The gripping frame of a panel lifter hangs from one upright post. At its front the post joins the tool plate, and at its foot a horizontal hub tube from which the frame branches.

Measure from the middle of the tool plate. The plate is 200 wide, 330 high and 10 thick. M10 screws poke 2 mm out of its back, 80 mm either side of the middle. The post's centreline is 40 mm to one side. The hub is 60 mm square, with its axis 297 mm below the middle and its front face flush with the plate's back. Frame and load together bend the post with about 0.4 kN m. Body shop, painted, 40 a year.

With the centreline 40 mm off the middle, the nearest screws are 40 mm away and 10 mm thick. That allows at most 70 mm of width. I use 60 x 60 x 3 square tube, which leaves 5 mm beside the screws and matches the hub, so that the walls line up at the joint.

Its section modulus is 11.7 cm3: 0.4 kN m gives 34 MPa, so S355 tube with a 3 mm wall is enough, at about 2 kg.

The post is sawn square to 387 mm. It stands on the hub's top face, 267 mm below the plate's middle, and ends 120 mm above it. That puts 285 mm of tube against the plate for welding along both edges. The ends need no coping: the plate is flat, and so is the hub's top, but for its corners, which are rounded to 6 mm. Over them the post's front and back walls stand 0.8 mm clear at the inside and 6 mm at the outside, a groove that the weld must fill.

The part in build123d (millimetres):

```python
"""Tool post. z is up, from the middle of its foot on the hub: 267 below the tool plate's middle, 40 to one side and 30 behind the plate's back."""

import math
from build123d import *

HUB = 60
HUB_WALL = 3
HUB_Z = -297
POST_TOP = 120
UP = (Align.CENTER, Align.CENTER, Align.MIN)


def tan(degrees):
    return math.tan(math.radians(degrees))


def spot(origin, way, x=None):
    """A place at origin with its z along way."""
    return Location(Plane(origin, x_dir=x, z_dir=way))


def box_section(w, h, wall):
    with BuildSketch() as sketch:
        RectangleRounded(w, h, 2 * wall)
        RectangleRounded(w - 2 * wall, h - 2 * wall, wall, mode=Mode.SUBTRACT)
    return sketch.sketch


def cut_holes(holes):
    """Cuts the holes into the piece that is being built."""
    for hole in holes:
        d, tip = hole["d"], hole["d"] / 2 / tan(59)
        with Locations(spot(hole["at"], hole["along"])):
            Cylinder(hole.get("ream", d) / 2, hole["depth"], align=UP, mode=Mode.SUBTRACT)
            if "tap" in hole:
                Cylinder(hole["tap"] / 2, hole["tap_depth"], align=UP, mode=Mode.SUBTRACT)
            if "countersink" in hole:
                Cone(hole["countersink"] / 2, 0, hole["countersink"] / 2, align=UP, mode=Mode.SUBTRACT)
            with Locations((0, 0, hole["depth"])):
                Cone(d / 2, 0, tip, align=UP, mode=Mode.SUBTRACT)


POST_L = POST_TOP - HUB_Z - HUB / 2
section = box_section(HUB, HUB, HUB_WALL)
length = POST_L
holes = ()

with BuildPart() as tube:
    extrude(section, amount=length)
    cut_holes(holes)

result = tube.part
```
